Coolant has to get from a fixed hose into a turning arbor. Design the ring that stands still round the arbor and passes it in.

The arbor's journal is 29.9 mm across and turns at up to 507 rpm. Measured from its 4 mm inlet hole, a 43.5 mm shoulder lies 14.7 mm below and a circlip 14.6 mm above. The hole opens into a channel that runs right round the journal, 6 mm wide, centred on the hole and 25 mm across its floor, so coolant reaches the hole at every angle. Two O-rings, 30 x 2, seal the ring to the journal. The drill's magnet begins 39 mm from the axis.

A radial rod keeps the ring from turning. It has an M5 thread and an 8 mm hexagon collar, 10 mm over its corners at most, and is level with the inlet hole. The hose fitting, M6 with an 11 mm hexagon, is at the same level, 50° round from the rod. The coolant runs in from a tank at about 0.1 bar. Make it for 3,000 machines a year, one each.

With so little pressure and load, corrosion and cost decide: 6061 aluminium, turned from bar, 50 mm outside. That leaves 14 mm to the magnet.

The bore is 30 mm, 0.05 mm a side over the journal. The ring is 29 mm long and fills the space between shoulder and circlip with 0.3 mm of play. O-ring grooves 20 mm apart leave room for both radial holes between them.

The grooves are 33.3 mm across. Each O-ring has (33.3 - 29.9) / 2 = 1.7 mm for its 2 mm cord, a 15% squeeze.

Both holes go through the 10 mm wall, so the rod's M5 has a long thread but needs sealant. A 10 mm spot face, 0.6 mm deep, gives its collar a flat seat on the round ring. The fitting gets one of 13 mm, 1 mm deep, to clear its hexagon.

The part in CadQuery (millimetres):

```python
"""Coolant ring."""

import cadquery as cq

ARBOR_SEAT_D = 30
RING_D = 50
RING_H = 29
RING_SEALS = (-10, 10)
INLET_ANGLE = 50
INLET_SPOT = (13, 1)


def port(d, spot):
    """The cutter for a radial hole on +x, with a (diameter, depth) spotface in the ring's outside."""
    spot_d, spot_depth = spot
    return (
        cq.Workplane("YZ", origin=(RING_D / 2 - 12, 0, 0))
        .circle(d / 2)
        .extrude(12)
        .union(
            cq.Workplane("YZ", origin=(RING_D / 2 - spot_depth, 0, 0))
            .circle(spot_d / 2)
            .extrude(spot_depth + 1)
        )
    )


STOP_ROD_M = 5
COLLAR_SPOT = (10, 0.6)
RING_GROOVES = [(33.3, z - 1.35, 2.7) for z in RING_SEALS]  # O-rings

part = (
    cq.Workplane("XY")
    .cylinder(RING_H, RING_D / 2)
    .edges("%CIRCLE")
    .chamfer(0.5)
    .faces(">Z")
    .workplane()
    .hole(ARBOR_SEAT_D)
)

for d, z, w in RING_GROOVES:
    part = part.cut(cq.Workplane("XY", origin=(0, 0, z)).circle(d / 2).extrude(w))

part = part.cut(port(STOP_ROD_M, COLLAR_SPOT))
part = part.cut(port(6, INLET_SPOT).rotate((0, 0, 0), (0, 0, 1), INLET_ANGLE))

result = part
```
